- Job: joins the front and rear rails of a chest's base frame, and carries one side of the case.
- Datum: middle of the length, outer edge, underside.
- The long rails are 15 mm thick, with inner edges 380 mm apart. Each has a pocket in its top face, open to the inner edge: 54.1 mm wide, 54.5 mm long, 7.5 mm deep, starting 16 mm from the datum edge, with 6 mm corner radii.
- M8 leg bolts pass through both rails 228 mm either side of the middle and 32 mm from the edge.
- An 18 mm side board stands flush with the outer edge. It has 6 mm dowels at ±158 mm, and takes 4.5 mm screws from below at 0 and ±126 mm, all 9 mm in.
- Load: 30 N m at a corner when a foot catches.
- Seen as natural wood, in a bedroom. Two per chest, 3,000 a year.

The pockets call for a tongue at each end: 54 mm wide, 54 mm long and 7.5 mm thick, the upper half of a 15 mm rail. Overall length is 488 mm, with 380 mm between the shoulders.

The root of the tongue is the section to check. If it took the whole 30 N m alone, the stress would be 30,000 / (54 × 7.5² / 6) = 59 MPa. Ash breaks at around 100 MPa with the grain lengthwise, so ash it is, and the glue and the leg bolt's clamping help.

The rail is 70 mm wide, cut from planed strip. The router shapes the tongues with 6 mm corners to match the pockets. The dowel holes are 12 mm deep and so stay blind, with 3 mm of wood below. The three screw holes are countersunk underneath. The outer edges are eased by 2 mm, and the rail is varnished.

CAD program (FreeCAD, mm):

```python
"""Short base rail."""

import FreeCAD as App
import Part
from FreeCAD import Vector

DEPTH = 520
BOARD, EASE = 18, 2
CASE_DOWEL_Y = (102, 418)
BASE_SCREW_Y = (134, 260, 386)
FRAME_T = 15
FRAME_W = 70
LAP_L, LAP_W, LAP_R = 54, 54, 6  # stopped half lap at each corner, clamped by the leg's bolt
LEG_BOLT = 32
LEG_BOLT_HOLE = 9
DOWEL_D = 6
DOWEL_IN_FACE = 12
SCREW = 4.5
SHORT_L = DEPTH - 2 * FRAME_W
LAP_T = FRAME_T / 2
HANDS = -1, 1

rail = Part.makeBox(SHORT_L, FRAME_W, FRAME_T, Vector(-SHORT_L / 2, 0, 0))
front_edges = [
    e for e in rail.Edges
    if e.BoundBox.XLength > 1 and e.BoundBox.YMax < 0.01
]
rail = rail.makeFillet(EASE, front_edges)

laps = Part.makeBox(
    SHORT_L + 2 * LAP_L, LAP_W, LAP_T,
    Vector(-SHORT_L / 2 - LAP_L, FRAME_W - LAP_W, FRAME_T - LAP_T),
).fuse(
    Part.makeBox(
        SHORT_L, FRAME_W - EASE, LAP_T,
        Vector(-SHORT_L / 2, EASE, FRAME_T - LAP_T),
    )
).removeSplitter()
lap_corners = [
    e for e in laps.Edges
    if e.BoundBox.ZLength > 1 and e.BoundBox.YMin > EASE + 0.01
]
laps = laps.makeFillet(LAP_R, lap_corners)
rail = rail.fuse(laps).removeSplitter()

# leg bolt holes and dowel holes, from the top
down = Vector(0, 0, -1)
holes = [
    Part.makeCylinder(
        LEG_BOLT_HOLE / 2, FRAME_T,
        Vector(h * (DEPTH / 2 - LEG_BOLT), LEG_BOLT, FRAME_T), down,
    )
    for h in HANDS
]
holes += [
    Part.makeCylinder(
        DOWEL_D / 2, DOWEL_IN_FACE,
        Vector(y - DEPTH / 2, BOARD / 2, FRAME_T), down,
    )
    for y in CASE_DOWEL_Y
]

# countersunk screw holes, from below
for y in BASE_SCREW_Y:
    pos = Vector(y - DEPTH / 2, BOARD / 2, 0)
    holes.append(
        Part.makeCylinder((SCREW + 0.5) / 2, FRAME_T, pos).fuse(
            Part.makeCone(SCREW, 0, SCREW, pos)
        )
    )

result = rail.cut(holes).removeSplitter()
Part.show(result)
```
